Our pool cleaner senses its own motion with a fin that leans in the water and stands up when the robot stops. Design the piece that holds the fin and swings. Datum: the pivot, at the hull's inner face; all sizes run outward or up from there.

It turns on a fixed sleeve, Ø4.5 × 15, between that face and a washer. The hull's slot is 18 mm wide about the pivot up to z 6.5, and its sides must stop the swing at 30° each way. The fin, of hard TPU, is 3.4 thick and ends in a root bead, 12 long, at z 6.2. The bead is Ø5.64 at its inner end, tapers outward by 0.52° a side and is flat 2 mm below its centre; its neck is 3.88 thick. In water the fin weighs about 2 g, centred 70 mm up. Drag is about 9 mN m.

Carry a 6 × 3 magnet at z −22, facing a sensor across the inner face, and two steel slugs, Ø14 × 6, as counterweights. There is room down to z −75. Chlorinated water; 30,000 a year.

Each slug weighs 6.5 g in water. At 46 and 65 mm below the pivot they give 6.5 × 111 = 720 g mm against the fin's 140, so about 5.7 mN m tries to right it. At 30° half of that is left, well under the 9 mN m of drag, so the fin leans fully when moving and rises at rest.

Stops cost nothing extra. The head is 10.6 mm wide and 9.5 high with 1 mm corners. Turned by 30°, a corner reaches 4.3 cos 30° + 8.5 sin 30° + 1 = 9 mm, which is the slot's side.

The fin's root is pressed into a keyhole from the inner face, 0.12 mm tight on each side, and the hull then closes that end. Magnet and slugs are glued into pockets from the same side. All these openings run along the pivot, so the ASA moulding needs no slides. The body is 14.5 mm long on the 15 mm sleeve and has a 4.7 mm bore, so it swings freely.

The model, in CadQuery:

```python
"""Fin rocker. About its pivot, with outward along -x; its inner face is at x = 0, 0.3 outside the hull's."""

import cadquery as cq

DRAFT, LEAST_DRAFT = 0.7, 0.52  # degrees
FIN_PIVOT_Z = 143
FIN_T = 3.4
FIN_BACK = [(-116.5, 152.5), (-115.5, 173), (-113.3, 197), (-113.6, 222), (-116.3, 241), (-116, 250), (-110, 254), (-93, 252.5), (-78, 245), (-67, 236), (-62.5, 223), (-64.5, 210), (-69, 199)]
ROCKER_W = 14.5
BEAD_D, BEAD_UP, BEAD_FLAT = 5.4, 6.2, 1.9  # seat of the fin's root, which is 0.12 larger all round
MAGNET, MAGNET_DOWN, WEIGHT, WEIGHTS_DOWN = (6, 3), 22, (14, 6), (46, 65)  # the weights right the fin in air and in water
SLEEVE_D = 4.5

OUTWARD = cq.Plane(origin=(0, 0, 0), xDir=(0, -1, 0), normal=(-1, 0, 0))  # local y is up


def post(up, d, length, taper):
    """A round post, d across at its start on the inner face, that narrows outward."""
    return cq.Workplane(OUTWARD).moveTo(0, up).circle(d / 2).extrude(length, taper=taper)


def both(half):
    """The corners of a right half, and of its mirror image."""
    return [*half, *[(-x, y) for x, y in half[::-1]]]


def keyhole():
    """The seat of the fin's tapered root."""
    length = ROCKER_W - 2.5
    flat = (
        cq.Workplane(OUTWARD)
        .moveTo(0, BEAD_UP + 2)
        .rect(10, 2 * (BEAD_FLAT + 2))
        .extrude(length, taper=LEAST_DRAFT)
    )
    slot = (
        cq.Workplane(OUTWARD)
        .moveTo(0, BEAD_UP + 3)
        .rect(FIN_T + 0.24, 6)
        .extrude(length, taper=LEAST_DRAFT)
    )
    return post(BEAD_UP, BEAD_D, length, LEAST_DRAFT).intersect(flat).union(slot)


head = FIN_BACK[0][1] - FIN_PIVOT_Z
tip = -WEIGHTS_DOWN[-1] - WEIGHT[0] / 2 - 1.705  # just clear of the last weight's post
pockets = [(MAGNET_DOWN, *MAGNET), *[(down, *WEIGHT) for down in WEIGHTS_DOWN]]

profile = (
    cq.Sketch()
    .polygon([(5.3, -5.3), (5.3, head), (-5.3, head), (-5.3, -5.3), (5.3, -5.3)])
    .vertices(">Y")
    .fillet(1)
    .reset()
    .vertices("<Y")
    .fillet(5.2)
    .reset()
)
rocker = cq.Workplane(OUTWARD).placeSketch(profile).extrude(ROCKER_W, taper=LEAST_DRAFT)

# tail with magnet and counterweights: two wedges that cross at the waist, 3.3 from the middle and 12 down
for wedge in (
    [(2, tip), (6.5, -WEIGHTS_DOWN[-1]), (2.5, 1.25)],
    [(2.6, -24), (4, 0)],
):
    rocker = rocker.union(
        cq.Workplane(OUTWARD).polyline(both(wedge)).close().extrude(3.5, taper=DRAFT)
    )
for down, d, length in pockets:
    rocker = rocker.union(post(-down, d + 3.4, length + 1.5, DRAFT))
for down, d, length in pockets:
    rocker = rocker.cut(post(-down, d + 0.3, length, LEAST_DRAFT))

rocker = rocker.cut(post(0, SLEEVE_D + 0.2, ROCKER_W, -LEAST_DRAFT)).cut(keyhole())

result = rocker
```
